- Guides a 6 mm steel anti-roll bar that links two wheel arms on a small robot. The bar twists and rocks in it without grease.
- Datum: floor plate's top, below the bar's axis at rest; the wheels lie forward.
- Bar: runs crosswise at height 34. As the arms move, its axis shifts up to 3.3 mm forward and 0.4 mm back.
- Plate: M3 threads 8 mm to either side and 2 mm back.
- Overhead: a steel plate at height 45. Its lip hangs down to height 28, 13 mm forward of the axis.
- Load: 100 N up or down, with one wheel on a 10 mm sill.
- The bar is already in place, on both arms, when this part is fitted.
- 4,000 a year.

Because the bar is there first, a closed eye can't be threaded on. The bearing is a pillar with a slot open at the front, so it slides onto the bar from behind and is then screwed down. The slot is 6.2 mm high, which holds the bar up and down, and long enough for the 3.3 mm shift.

Acetal runs dry on steel, and moulding forms slot, pillar and foot together. The pillar is a 4 mm rib with a 12 by 3 mm flange at its back, so it stays thin enough to cool evenly and still stands stiffly. The foot is 26 by 24 by 3 mm.

The weakest place is the finger above the slot, 6.9 mm deep and about 3.2 mm thick after draft. With the bar fully forward, 100 N × 8.8 mm gives some 35 MPa, about half of what acetal bears. The top ends at 44 mm, 1 mm below the plate.

The part in build123d (millimetres):

```python
"""Bar bearing. A ribbed pillar on the floor plate; the bar shifts along its slot as the levers swing."""

from math import radians, tan
from build123d import *

WALL = 3
DRAFT = 1
PLATE = 3
FLOOR_Z = 40
BRIDGE_Z = 88
BAR_D = 6
BAR_Z = 74
BAR_BEARING_GAP = 1  # under the steel plate overhead
Z = Vector(0, 0, 1)
SIDES = (-1, 1)
CUT = Mode.SUBTRACT
STANDING = (Align.CENTER, Align.CENTER, Align.MIN)


def slope(angle):
    return tan(radians(angle))


def level(z):
    return Plane.XY.offset(z)


def beside(x):
    """Looks right; its sketch is (y, z)."""
    return Plane.YZ.offset(x)


def facing(at, way, across=None):
    return Location(Plane(at, x_dir=across, z_dir=way))


def both(points):
    return [(s * x, *rest) for x, *rest in points for s in SIDES]


def at_z(points, z):
    return [(x, y, z) for x, y in points]


def oblong(w, h, r=0, *centres):
    with BuildSketch() as s:
        with Locations(*(centres or [(0, 0)])):
            RectangleRounded(w, h, r) if r else Rectangle(w, h)
    return s.sketch


def pad(sketch, plane, depth, draft=0, mode=Mode.ADD):
    extrude(plane * sketch, amount=depth, taper=draft, mode=mode)


def pocket(sketch, plane, depth, draft=0):
    pad(sketch, plane, depth, draft, CUT)


def bosses(d, starts, way, length, draft=0, mode=Mode.ADD):
    with Locations(*[facing(p, way) for p in starts]):
        if draft:
            Cone(d / 2, d / 2 - length * slope(draft), length, align=STANDING, mode=mode)
        else:
            Cylinder(d / 2, length, align=STANDING, mode=mode)


def holes(d, starts, way, depth, draft=0):
    bosses(d, starts, way, depth, draft, CUT)


def pierce(d, points, top, t=PLATE):
    holes(d, at_z(points, top), -Z, t)


BAR_BEARING_SCREWS = both([(8, 2)])
BAR_BEARING_Y = (-7, 15)


def bar_slot():
    return oblong(20, BAR_D + 0.2, 3, (-4.5, BAR_Z - FLOOR_Z))


(front, back), high = BAR_BEARING_Y, BRIDGE_Z - PLATE - FLOOR_Z - BAR_BEARING_GAP
with BuildPart() as p:
    pad(oblong(26, back - front + 2, 2, (0, (front + back) / 2)), level(0), PLATE, DRAFT)
    pad(oblong(4, back - front, 0, (0, (front + back) / 2)) + oblong(12, PLATE, 0, (0, back - PLATE / 2)), level(0), high, 0.6)
    pocket(bar_slot(), beside(-WALL), 2 * WALL)
    pierce(3.4, BAR_BEARING_SCREWS, PLATE)

result = p.part
```
